Four flat leaves carry the moving half of a vibratory feeder and tune it just below its drive frequency of 100 Hz. Each should have 380 N/mm between rigid clamps, with its ends kept parallel.

The clamps are 56 mm apart, centre to centre, and grip 13 mm of the leaf's length. Two M6 bolts, 18 mm apart across the leaf, pass through the centre of each clamp. The leaf works between webs 44 mm apart and may run 10 mm past the bolt centres.

One clamp moves sideways against the other by 0.46 mm at the peak of each stroke, or 0.68 mm with overvoltage and a narrow gap. At 4,000 hours a year that is 1.4 billion strokes. The surroundings are dry. Please plan for 1,600 leaves a year.

Stiffness and endless bending decide this part. The free length is 56 - 13 = 43 mm. A steel leaf of the same stiffness would be 1.55 mm thick and see about 240 MPa at every stroke, with fretting at the clamps. Pultruded GRP, at 28 GPa, bends more gently.

A 40 mm width leaves 2 mm to each web. With 3 mm thickness the stiffness is 28,000 x 40 x 3³ / 43³ = 380 N/mm. The peak stress is 3 x 28,000 x 3 x 0.46 / 43² = 63 MPa, or 93 MPa at 0.68 mm. Whether it lasts 1.4 billion strokes has to be tested.

The leaf is sawn from 3 mm strip to 70 mm and drilled in a jig. Its broad faces stay as moulded, since cut fibres there would start cracks, and the free length has no holes or notches. The 6.2 mm bolt holes end 3.4 mm inside the clamps, away from the line where bending is greatest.

The model, in CadQuery:

```python
"""Leaf spring."""

import cadquery as cq

CLOSE = {5: 5.2, 6: 6.2}  # where the screw also locates
LEAF_L, LEAF_W, LEAF_T, LEAF_SPAN, BOLT_PITCH = 70, 40, 3, 56, 18
length = LEAF_L
thickness = LEAF_T
rows = 2
hole_d = CLOSE[6]

result = (
    cq.Workplane("XY")
    .box(length, LEAF_W, thickness, centered=(True, True, False))
    .faces(">Z")
    .workplane(origin=(0, 0, thickness))
    .rarray(LEAF_SPAN, BOLT_PITCH, rows, 2)
    .hole(hole_d)
)
```
